- Carries the push of a front guard from a tapped mounting plate back into the vehicle's frame.
- Coordinates: y forward, z up from the floor.
- Rear neighbour: the front face of a 40 mm steel box tube at y = 980, from z = 747 to 787, with corners rounded to 3 mm.
- Front neighbour: the back of a steel plate 50 mm square at y = 1,030.5, centred on z = 730. Its four M5 screws lie 17.5 mm to each side of the centre plane.
- Load at the front plate's centre: 850 N rearward or 450 N forward, with up to 51 N m of tilt about the cross axis.
- Joined to both neighbours for good; open to spray.
- Needed: 100 a year.

The two faces are 50.5 mm apart, and their centres differ by 37 mm in height. A slanting web in the vertical plane joins them directly and stays between the two columns of screws.

The tilt and the offset add up at the rear: 51 + 850 N x 0.037 m = 82 N m. There the web is 34 mm high, since it stops where the box tube's rounded corners begin and lands on the flat. In 4 mm steel its section modulus is 771 mm³, so it carries 107 MPa where it meets the tube. Just ahead of that the web is only 28.2 mm deep, measured square to its slant. Its 530 mm³ carry 51 + 850 N x 0.032 m = 78 N m there, which is 147 MPa; mild steel yields at 235 MPa. At the front it is 40 mm high, which leaves 5 mm of the plate above and below for the weld to turn round the ends.

A flat laser-cut piece of mild steel does all this with four straight edges, and it welds to both neighbours without preparation.

The part in CadQuery (millimetres):

```python
"""Guard gusset. Drawn in the yz plane, from the box tube to the tapped plate."""

import cadquery as cq

DECK_Z = 790
DECK_T = 3
NOSE_Y = 1040
FASCIA_T = 2
SKIN_T = 1.5
FRAME_Z = DECK_Z - DECK_T
BOX = 40
UNDER_Z = FRAME_Z - BOX
SMALL_HOOP_Y = 960
GUARD_Z = 730
GUARD_PLATE_T = 4
BACKING_T, BACKING_Y = 6, NOSE_Y - FASCIA_T - SKIN_T  # the tapped plate's thickness, and the y of its front face

back, front = SMALL_HOOP_Y + BOX / 2, BACKING_Y - BACKING_T

result = (
    cq.Workplane("YZ")
    .polyline([
        (back, UNDER_Z + 3),
        (front, GUARD_Z - BOX / 2),
        (front, GUARD_Z + BOX / 2),
        (back, FRAME_Z - 3),
    ])
    .close()
    .extrude(GUARD_PLATE_T / 2, both=True)
)
```
